- 150 a year, for a robot's turret in a dusty, oily shop.
- The part hangs under the turret's skirt, turns with it, and pushes a swinging stop at each end of the turn.
- Datum: the skirt's flat lower face and the turret's axis.
- Skirt: four M12 threads, 23 mm deep, at radius 311, at ±11° and ±20° from the part's middle. Two Ø16 pins stand out 20 mm at ±3.5° on the same radius; one is round and of soft steel (ISO 2338), the other a diamond pin relieved toward it, whose shank sits in an Ø18 hole in the skirt.
- Stop: 50 to 91 mm below the skirt. It pivots at radius 455 and reaches 166 mm toward the turret's axis.
- A proximity switch looks inward at the part from radius 342, 49 mm below the skirt.
- The base's roof is 95 mm below the skirt.
- Inside the part, the base's neck and the drive's flange stand at radius 286 and less, up to 17 mm below the skirt. The neck's foot is a shoulder that slopes from 86 mm below the skirt at radius 286 to 91 mm at radius 305.
- An M4 × 10 cap screw stands in the part's outer face, 75 mm below the skirt.
- Load: 39 kN sideways at the drive's peak, and 190 kN in an overrun, from either side.

This is a short cantilever that is hit sideways, so it is one finger on a broad plate. Ductile iron is tough enough and lets root fillets and draft come from the mould; only the seat, holes and pin bores are machined.

- **Finger:** 41 radially by 72 along the blow, ending 83 below the skirt. It overlaps the stop by 33 and stays 12 above the roof, and 6 above the shoulder of the base's neck.
- **Strength:** the stop pushes about 38.5 below the plate. 190 kN × 38.5 / (41 × 72²/6) = 207 MPa in an overrun, and 42 MPa at the drive's peak. The 14 mm root fillets ease the corner on both sides.
- **Plate:** 28 thick, with the M12 heads sunk 13 deep. Friction between the faces carries the drive's peak, backed by the pins: four screws of class 12.9 give 4 × 70 kN × 0.15 = 42 kN. The brief's pins don't hold an overrun: the diamond pin only clocks the part, and 148 kN is left for the round pin, which is soft and shears at 100 kN at most. So the turret's designer is asked for two round, hardened pins of Ø16 × 40 (ISO 8734), which carry 2 × 201 mm² × 700 MPa = 281 kN, and for a Ø16 hole in the skirt in place of the Ø18 one. Until the skirt has both, an overrun shears the soft pin and the part slips onto its screws, so the part isn't released before then. So that both pins go in, their holes are 37.97 ± 0.02 apart in the part, and the same is asked of the skirt. The two spacings can then differ by 0.04, and the part's holes, Ø16.06 to Ø16.08, leave that much play on pins of up to Ø16.018. The pins press on the iron with 148 kN / (2 × 16 × 20) = 231 MPa on average, and with more next to the joint's faces. That joint is still to be tested in an overrun.
- **Outer face:** at radius 338 less draft, about 4 from the switch.
- An M4 thread is tapped in that face, 8 from its end. The screw's head reaches radius 341 and passes 26 below the switch's middle.

The part in build123d (millimetres):

```python
"""J1 dog."""

import math
from collections import namedtuple
from build123d import *

DRAFT = 1.5
Thread = namedtuple("Thread", "pitch core clear head key")
METRIC = {3: Thread(0.5, 2.5, 3.4, 5.5, 2.5), 4: Thread(0.7, 3.3, 4.5, 7, 3), 5: Thread(0.8, 4.2, 5.5, 8.5, 4),
          6: Thread(1, 5, 6.6, 10, 5), 8: Thread(1.25, 6.8, 9, 13, 6), 10: Thread(1.5, 8.5, 11, 16, 8),
          12: Thread(1.75, 10.2, 13.5, 18, 10), 16: Thread(2, 14, 17.5, 24, 14), 20: Thread(2.5, 17.5, 22, 30, 17)}
ADD, CUT = Mode.ADD, Mode.SUBTRACT
FLOOR = Plane.XY
REAR, FRONT = Plane.YZ, Plane((0, 0, 0), (0, -1, 0), (-1, 0, 0))
UNDER = Plane((0, 0, 0), (1, 0, 0), (0, 0, -1))


def at(plane, u=0, v=0, w=0):
    """The plane moved along its own axes."""
    return Plane(plane.from_local_coords((u, v, w)), plane.x_dir, plane.z_dir)


def polar(r, degrees):
    return r * math.cos(math.radians(degrees)), r * math.sin(math.radians(degrees))


def ring(r, count, start=0, step=None):
    return [polar(r, start + k * (step or 360 / count)) for k in range(count)]


def box(u0, u1, v0, v1, r=0):
    return [(u0, v0, r), (u1, v0, r), (u1, v1, r), (u0, v1, r)]


def mirrored(points):
    """A half outline closed by its mirror image about the first axis."""
    return points + [(p[0], -p[1], *p[2:]) for p in reversed(points)]


def corners(points):
    """For each corner (u, v, radius): where its arc starts, its middle and where it ends."""
    out = []
    for before, here, after in zip(points[-1:] + points, points, points[1:] + points[:1]):
        p, r = Vector(*here[:2]), here[2] if len(here) > 2 else 0
        a, b = (Vector(*before[:2]) - p).normalized(), (Vector(*after[:2]) - p).normalized()
        half = math.acos(max(-1, min(1, a.dot(b)))) / 2
        out.append((p + a * r / math.tan(half), p + (a + b).normalized() * (r / math.sin(half) - r), p + b * r / math.tan(half)) if r else (p, None, p))
    return out


def outline(points, plane=FLOOR):
    """A sketch through corners (u, v) or (u, v, radius)."""
    bends, edges = corners(points), []
    for (start, middle, end), (following, _, _) in zip(bends, bends[1:] + bends[:1]):
        if middle is not None:
            edges.append(Edge.make_three_point_arc(start, middle, end))
        if (following - end).length > 1e-6:
            edges.append(Edge.make_line(end, following))
    return plane * Face(Wire(edges))


def pad(points, plane, w0, w1, mode=ADD, edge=0):
    """Extrudes a sketch from w0 to w1 along the plane's normal; edge rounds both rims."""
    with BuildPart(mode=Mode.PRIVATE) as block:
        extrude(outline(points, plane.offset(w0)), abs(w1 - w0), dir=plane.z_dir * math.copysign(1, w1 - w0))
        if edge:
            fillet([e for f in block.faces().filter_by(Axis(plane.origin, plane.z_dir)) for e in f.edges()], edge)
    add(block.part, mode=mode)


Holes = namedtuple("Holes", "plane points d depth thread thread_depth flat pitch reamed", defaults=(0, 0, False, 0, 0))


def tapped(plane, points, m, depth):
    """Blind threads, drilled two and a half pitches deeper."""
    return Holes(plane, points, METRIC[m].core, depth + math.ceil(2.5 * METRIC[m].pitch), m, depth)


def reamed(plane, points, d, depth):
    return Holes(plane, points, round(d - (0.2 if d < 13 else 0.5), 1), depth, reamed=d)


def passing(plane, points, m, depth):
    return Holes(plane, points, METRIC[m].clear, depth)


def sunk(plane, points, d, depth):
    return Holes(plane, points, d, depth, flat=True)


def drill(groups):
    """Drills each group down from its plane, with a 118 degree point or a flat floor."""
    for g in groups:
        r = g.d / 2
        top = [(r, -g.thread_depth), (g.thread / 2, -g.thread_depth), (g.thread / 2, 1)] if g.thread else [(g.reamed / 2, -g.depth), (g.reamed / 2, 1)] if g.reamed else [(r, 1)]
        bit = Solid.revolve(outline([(0, -g.depth - (0 if g.flat else 0.6 * r)), (r, -g.depth), *top, (0, 1)], Plane.XZ), 360, Axis.Z)
        add([at(g.plane, *p) * bit for p in g.points], mode=CUT)


DOG_DOWELS = ring(311, 2, 176.5, 7)
DOG_SCREWS = [polar(311, 180 + a) for a in (-20, -11, 11, 20)]
DOG, DOG_PLATE, DOG_DEPTH = mirrored([(-342, 72, 200), (-304, 138, 8), (-266, 120, 8), (-293, 62, 200)]), 28, 83
FINGER_OUT, FINGER_IN, FINGER_HALF, FINGER_ROOT = -338, -297, 36, 14
DOG_FINGER = box(FINGER_OUT, FINGER_IN, -FINGER_HALF, FINGER_HALF, 8)
FINGER_FACE = at(at(FRONT, 0, DOG_PLATE, -FINGER_OUT).rotated((0, DRAFT, 0)), 0, DOG_DEPTH - DOG_PLATE - 8)  # a small screw stands near its tip
FINGER_HOLES = [tapped(FINGER_FACE, [(0, 0)], 4, 12)]
DOG_HOLES = [passing(FLOOR.offset(DOG_PLATE), DOG_SCREWS, 12, DOG_PLATE + 2), sunk(FLOOR.offset(DOG_PLATE), DOG_SCREWS, 19, 13)]
DOG_DOWEL_BORE = 16.06  # +0.02, for two round, hardened pins of 16 m6; the holes are 37.97 +-0.02 apart here, and the same is asked of the skirt
DOG_DOWEL_HOLES = [reamed(UNDER, DOG_DOWELS, DOG_DOWEL_BORE, 21)]


def cast_j1_dog(stock=0):
    """z points down from the turret's skirt."""
    with BuildPart() as root:  # the fillets at the finger's root
        extrude(outline(box(FINGER_OUT + 3, FINGER_IN - 3, -54, 54), FLOOR.offset(DOG_PLATE - 1)), FINGER_ROOT + 3, dir=(0, 0, 1), taper=DRAFT)
        for s in (-1, 1):
            pad([(s * (FINGER_HALF - 2), 80), (s * (FINGER_HALF + 1), DOG_PLATE + 0.5, FINGER_ROOT), (s * 70, DOG_PLATE - 2), (s * 70, 80)], REAR, -350, -280, CUT)
    with BuildPart() as dog:
        extrude(outline(DOG), DOG_PLATE, dir=(0, 0, 1), taper=DRAFT)
        if stock:
            extrude(outline(DOG), stock, dir=(0, 0, -1), taper=DRAFT)
        extrude(outline(DOG_FINGER, FLOOR.offset(DOG_PLATE)), DOG_DEPTH - DOG_PLATE, dir=(0, 0, 1), taper=DRAFT)
        add(root.part)
    return dog.part


casting = cast_j1_dog()
holes = DOG_HOLES + DOG_DOWEL_HOLES + FINGER_HOLES

with BuildPart() as piece:
    add(casting)
    drill(holes)

result = piece.part
```
